A breaker's test contacts lie under an opening in its front, which needs a lid that an electrician can take off without opening the breaker. 10,000 a year. Measure from the end of the breaker's raised face, from the middle of its width, and from the shoulder on which the lid lies.

- The raised face is 2 mm high.
- A steel plate, 1.5 mm thick, lies on the shoulder round the lid. Its window ends 43 mm along and is 122 mm wide.
- The opening to cover reaches from 16 to 36 mm along, and from 23 to 45 mm to one side.
- A rating plug of 16 × 18 mm stands through the lid, 18 mm along and 17 mm to the other side.
- Two slots in the shoulder, 6.2 mm long, are centred 21.75 mm along and reach from 54.8 to 57 mm to each side. They are open below 7 mm.
- At the far end, a recess 8 mm wide and 1 mm deep admits a blade.
- It should come off at roughly 30 N.

I want a lid that sits level with the raised face and lets go without breaking. It is a 2 mm plate of 41.5 × 121 mm, with about 0.5 mm of play in the steel plate's window and an opening of 16.8 × 18.8 mm for the plug.

Two legs snap into the slots. Each is 6 mm wide, 1.4 mm thick at its root and 1.2 mm at its end, and its barb catches 0.5 mm under the slot's edge, 7 mm down. To pass, a leg bends by 0.5 mm at the barb's tip, 7.5 mm from the root. The radii at the root stiffen it, as if the leg were 7.3 mm long: a strain of 1.5 × 1.4 × 0.5 / 7.3² = 2.0 %, which polycarbonate takes repeatedly if the root is rounded. That needs about 11.4 N sideways. Over 45 degree barbs with friction of 0.2 to 0.3 it becomes some 17 to 21 N a leg, so the lid comes off at some 34 to 42 N, somewhat above the 30 N asked. This is to be tested.

In sharp corners polycarbonate cracks under repeated bending, so each leg's root has a radius of 0.6 mm on both faces, nearly half its thickness. The inner radius ends 0.2 mm short of the slot's edge. The outer one reaches 0.6 mm past it and would hold the lid off the shoulder, so I ask the designer of the breaker's cover for a chamfer of 0.7 mm along the outer edge of each slot's mouth.

A notch at the far end, 6 mm wide, lets a blade reach the recess. The lid is injection moulded in a flame-retardant grade; two slides form the barbs.

The model, in FreeCAD:

```python
"""Trip cover. The raised face ends at X = 47, and the shoulder lies at Z = 95; the plug is on the side of positive Y."""

import math

import FreeCAD as App
import Part
from FreeCAD import Vector

SHOULDER_Z = 95
FACE_Z = 97
TRIP_COVER_X = 48  # the lid's near end, 1 mm past the end of the raised face
DRAFT = 1
LID_LEG, LID_LEG_Y, LID_BARB = (6, 1.2, 7), 57, 0.5  # of the trip cover
LID_LEG_R = 0.6  # at the legs' roots; the slots' mouths need a chamfer of 0.7 to clear it
PLUG = (16, 18)

# The breaker
FACE = (-43.5, 89.5, 121)  # X from, X to, width of what shows in the window
PLUG_AT = (65, 17)

BOTH = (-1, 1)


def mean(pair):
    return (pair[0] + pair[1]) / 2


def span(pair):
    return pair[1] - pair[0]


def about(middle, length):
    return middle - length / 2, middle + length / 2


def drafted(x, width, z, y=0, radius=0):
    """A moulded block or pocket from x[0] to x[1], full size at z[0] and narrowing toward z[1]."""
    u, v, height = span(x) / 2, width / 2, abs(span(z))
    inset = height * math.tan(math.radians(DRAFT))
    # the wedge narrows along its own Y
    block = Part.makeWedge(-u, 0, -v, -v + inset, -u + inset,
                           u, height, v, v - inset, u - inset)
    if radius:
        corners = [e for e in block.Edges if abs(e.CenterOfMass.y - height / 2) < 1e-4]
        block = block.makeFillet(radius, corners)
    turn = App.Rotation(Vector(1, 0, 0), 90 if span(z) > 0 else -90)
    block.Placement = App.Placement(Vector(mean(x), y, z[0]), turn)
    return block


LID_X = (TRIP_COVER_X, FACE[1])

(x, y), (wide, thick, long), out = PLUG_AT, LID_LEG, LID_LEG_Y
catch = SHOULDER_Z - long
leg = [(out - thick - 0.2, SHOULDER_Z), (out, SHOULDER_Z), (out, catch), (out + LID_BARB, catch - LID_BARB), (out - 0.2, catch - 2.5), (out - thick, catch - 2.5)]

lid = drafted(LID_X, FACE[2], (SHOULDER_Z, FACE_Z), radius=1)
lid = lid.cut(drafted(about(x, PLUG[0] + 0.8), PLUG[1] + 0.8, (FACE_Z, SHOULDER_Z), y, 1.5))
lid = lid.cut(drafted(about(LID_X[1], 3), 6, (FACE_Z, SHOULDER_Z), radius=0.5))  # a notch for a blade

# two legs, whose barbs let go at some 34 to 42 N
points = [Vector(mean(LID_X) - wide / 2, u, z) for u, z in leg]
right = Part.Face(Part.makePolygon(points + points[:1])).extrude(Vector(wide, 0, 0))
left = right.mirror(Vector(0, 0, 0), Vector(0, 1, 0))
lid = lid.multiFuse([right, left]).removeSplitter()

for s in BOTH:  # draft on their edges
    lid = lid.cut(drafted(about(mean(LID_X) + s * (wide / 2 + 0.8), 2), 2 * out + 4, (catch - 3, SHOULDER_Z)))

# radii at the legs' roots, which would crack if they were sharp
lid = lid.removeSplitter()
roots = [e for e in lid.Edges for u, z in leg[:2]
         if abs(abs(e.CenterOfMass.y) - u) < 1e-4 and abs(e.CenterOfMass.z - z) < 1e-4]
lid = lid.makeFillet(LID_LEG_R, roots)

result = lid.removeSplitter()
Part.show(result)
```
